Two upright plates, 40 mm apart, carry the sprockets of an indexing chain, and this is the operator's one, 120 a year; from the drive axis, x along the chain and z up, it holds a 15 x 32 x 9 bearing at x 0 and a 15 mm idler axle at x 508, which jack screws push outward. Carrier blocks pass with their undersides 50.1 mm above and below the axes on the straights, where they need support if pressed, and come within 48.1 mm of the axes on the turns. Screws join it to chain tracks (M4, x 106, 211, 321, 421, z ±27), distance pieces (M6, x 154, 240, 416, z 0) and outside shelf brackets (M5, x 84 and 439, z 8 and 26); thin guards screw on outside (M4, at x -13.8, z 32.1; x -16.8, z -23.9; x 76.2, 256.2 and 406.2, z -38.9; x 522, z ±28), the chain pulls 210 N and the shelf takes 150 N, 86 mm out.

This plate keeps shaft, axle and tracks in line, so it is milled in one piece from 10 mm 6061 and anodised. The bearing seat is bored 9 mm deep from the inner face. That leaves a 1 mm lip with a 28 mm opening, against which the bearing is pressed.

Along the straights the plate is 99.8 mm high, so its edges lie 0.2 mm off the blocks and catch them when they are pressed. The same height carried round the ends would foul the blocks, which come in to 48.1 mm there. The ends are therefore rounded to 45 mm, with a slope between.

The idler's slot is 15.2 mm high and open at the end, so axle and sprocket slide in from outside. Its closed end is the face that the jack screw pushes on. Heads of track and distance-piece screws are sunk in the outer face; those for the brackets are sunk in the inner face, out of the chain's way. The guards' M4 threads are cut in the plate itself.

Without its 22 screw holes the plate could hold neither tracks, distance pieces, brackets nor guards. They lie at the brief's places: from the outer face eight 4.5 mm holes for the tracks, counterbored 8 mm wide and 4.5 deep, and three 6.6 mm holes for the distance pieces, counterbored 11 mm wide and 6.5 deep; from the inner face four 5.5 mm holes for the brackets, counterbored 9.5 mm wide and 5.5 deep; and seven M4 threads right through for the guards. Each counterbore is 0.5 mm deeper than its screw's head is high; in plain holes the brackets' heads would stand 5 mm into the gap between the plates.

The part in OpenSCAD (millimetres):

```openscad
/*
Front plate.

Its origin is the middle of its underside: the brief's drive axis lies at x -254, z 49.9, and the outer face looks toward -y.
Screws are placed in the machine's coordinates, where the drive axis lies at x -226.2, z 663.9; the brief rounds their places.
*/

$fn = 96;
eps = 0.01;

function about(middle, width) = [middle - width / 2, middle + width / 2];
function mid(limits) = (limits[0] + limits[1]) / 2;

PITCH = 25.4;  // C2040 double-pitch chain with K1 attachments
TEETH = 10;
STEP = 2 * PITCH;  // a fixture on every second link
PITCH_R = PITCH / 2 / sin(180 / TEETH);
ATTACHMENT = [19, 38, 9];
RUN_LINKS = 21;
CHAIN_Y = -236;
RUN_Z = 705;
AXLE_Z = RUN_Z - PITCH_R;
IRON_X = -150;
UNLOAD_X = IRON_X - STEP;
DRIVE_X = UNLOAD_X - PITCH;
IDLER_X = DRIVE_X + (RUN_LINKS - 1) * PITCH;
BLOCK_Z = RUN_Z + ATTACHMENT[2];
PLATE_T = 10;
PLATE_GAP = 40;
PLATE_END_R = 45;

// The room that the plate takes in the machine: limits in x, y and z.
FRONT_PLATE = [
    [DRIVE_X - PLATE_END_R, IDLER_X + PLATE_END_R],
    [CHAIN_Y - PLATE_GAP / 2 - PLATE_T, CHAIN_Y - PLATE_GAP / 2],
    about(AXLE_Z, 2 * (BLOCK_Z - 0.2 - AXLE_Z))
];

TRACK_SCREWS = [for (x = [-120, -15, 95, 195], z = [691, 2 * AXLE_Z - 691]) [x, z]];  // x and z of each screw
SPACER_SCREWS = [for (x = [-72, 14, 190]) [x, AXLE_Z]];
BRACKET_SCREWS = [for (x = [-142, 213], z = [672, 690]) [x, z]];
GUARD_SCREWS = [
    [-240, 696],
    [-243, 640],
    each [for (x = [-150, 30, 180]) [x, 625]],
    each [for (z = about(AXLE_Z, 56)) [IDLER_X + 14, z]]
];
SEAT_D = 15;
TIGHT = 0.02;  // interference of bearing seats and pins
B6002 = [15, 32, 9];
TAKE_UP = 8;  // twice the gap between the idler axle and the closed end of its slot
JACK_GAP = TAKE_UP / 2;

// Places tools at x and z on the outer face; their z axis points toward +y.
module from_outside(spots) {
    for (p = spots)
        translate([p[0], FRONT_PLATE[1][0], p[1]])
            rotate([-90, 0, 0])
                children();
}

// Places tools at x and z on the inner face; their z axis points toward -y.
module from_inside(spots) {
    for (p = spots)
        translate([p[0], FRONT_PLATE[1][1], p[1]])
            rotate([90, 0, 0])
                children();
}

// A rectangle between limits, with rounded corners.
module window(u, v, corner) {
    offset(r = corner)
        offset(delta = -corner)
            translate([u[0], v[0]])
                square([u[1] - u[0], v[1] - v[0]]);
}

module through_hole(d) {
    translate([0, 0, -eps])
        cylinder(d = d, h = PLATE_T + 2 * eps);
}

module screw_hole(hole, head, sunk) {
    through_hole(hole);
    translate([0, 0, -eps])
        cylinder(d = head, h = sunk + eps);
}

// A bearing seat with a lead-in at its mouth.
module seat(d, depth, lead) {
    translate([0, 0, -eps])
        cylinder(d = d, h = depth + eps);
    translate([0, 0, -eps])
        cylinder(r1 = d / 2 + lead + eps, r2 = d / 2, h = lead + eps);
}

module profile() {
    z = FRONT_PLATE[2];
    low = AXLE_Z - PLATE_END_R;
    high = AXLE_Z + PLATE_END_R;
    difference() {
        union() {
            hull()
                for (x = [DRIVE_X, IDLER_X])
                    translate([x, AXLE_Z])
                        circle(PLATE_END_R, $fn = 192);
            polygon([
                [DRIVE_X + 20, low], [DRIVE_X + 44, z[0]],
                [IDLER_X - 44, z[0]], [IDLER_X - 20, low],
                [IDLER_X - 20, high], [IDLER_X - 44, z[1]],
                [DRIVE_X + 44, z[1]], [DRIVE_X + 20, high]
            ]);
        }
        window([IDLER_X - SEAT_D / 2 - JACK_GAP, FRONT_PLATE[0][1] + 10], about(AXLE_Z, SEAT_D + 0.2), 4.5);
        translate([DRIVE_X, AXLE_Z])
            circle(B6002[1] / 2 - 2);
    }
}

module plate() {
    difference() {
        from_inside([[0, 0]])
            linear_extrude(PLATE_T)
                profile();
        from_inside([[DRIVE_X, AXLE_Z]])
            seat(B6002[1] - TIGHT, B6002[2], lead = 0.4);

        // each starts at the face in which its head is sunk
        from_outside(TRACK_SCREWS) screw_hole(4.5, 8, 4.5);
        from_outside(SPACER_SCREWS) screw_hole(6.6, 11, 6.5);
        from_inside(BRACKET_SCREWS) screw_hole(5.5, 9.5, 5.5);
        from_outside(GUARD_SCREWS) through_hole(4);  // M4, right through
    }
}

translate(-[mid(FRONT_PLATE[0]), mid(FRONT_PLATE[1]), FRONT_PLATE[2][0]])
    plate();
```
